A robot's battery door comes off at every battery change, often outdoors in the rain. Something must seal it to IP54 and stay with the door when it is taken away.

Measured from the centre of the opening:
- Opening in the flat wall: 208 × 103 mm, corner radius 3 mm.
- Door: flat, 252 × 125 mm, corner radius 8 mm. The seal must not show beyond it.
- Four M5 screws at y = ±116 and z = ±36 mm. At each, a washer 12 mm across keeps the door 1.6 mm off the wall.
- Hand-tightened screws only, -10 to 60 °C.
- 120 a year.

Thumb screws give little force, so the seal has to be soft: closed-cell foam, which does not soak up water. At 2.4 mm thick and squeezed to the 1.6 mm that the washers leave, it is pressed by a third. Adhesive on one face keeps it on the door.

The frame follows the door's outline. Its window is 210 × 105 mm, 1 mm back from the opening all round, so the foam bears on the wall over its whole width. That leaves 21 mm of foam at the ends and 10 mm above and below. Holes of 12.4 mm clear the washers, which must bear on door and wall themselves to set the gap. With 0.2 mm of play all round, the foam does not hold the washers; loose ones could drop out when the door comes off, and nothing would then set the gap. So they are glued to the door with two-part epoxy, after the foam is on, so that its holes centre them. Each is pressed down until the glue sets, as a thick film would widen the gap. About 4.8 mm of foam remains between each hole and the window, so the seal runs unbroken inside the screws. It is laser-cut from sheet; 120 a year do not pay for a cutting die.

The model, in build123d:

```python
"""Door gasket."""

from build123d import *

GASKET = 2.4
GASKET_STOP = (6.4, 12)
DOORWAY = (208, 103)
DOOR = (252, 125, 6)
DOOR_SCREWS = [(y, z) for y in (-116, 116) for z in (-36, 36)]


def holes(points, diameter):
    with Locations(*points):
        Hole(diameter / 2)


def door_outline():
    with BuildSketch() as sketch:
        RectangleRounded(*DOOR[:2], 8)
    return sketch.face()


with BuildPart() as gasket:
    with BuildSketch():
        add(door_outline())
        RectangleRounded(DOORWAY[0] + 2, DOORWAY[1] + 2, 4, mode=Mode.SUBTRACT)
    extrude(amount=GASKET)
    holes(DOOR_SCREWS, GASKET_STOP[1] + 0.4)  # these centre the washers while they are glued to the door

result = gasket.part
```
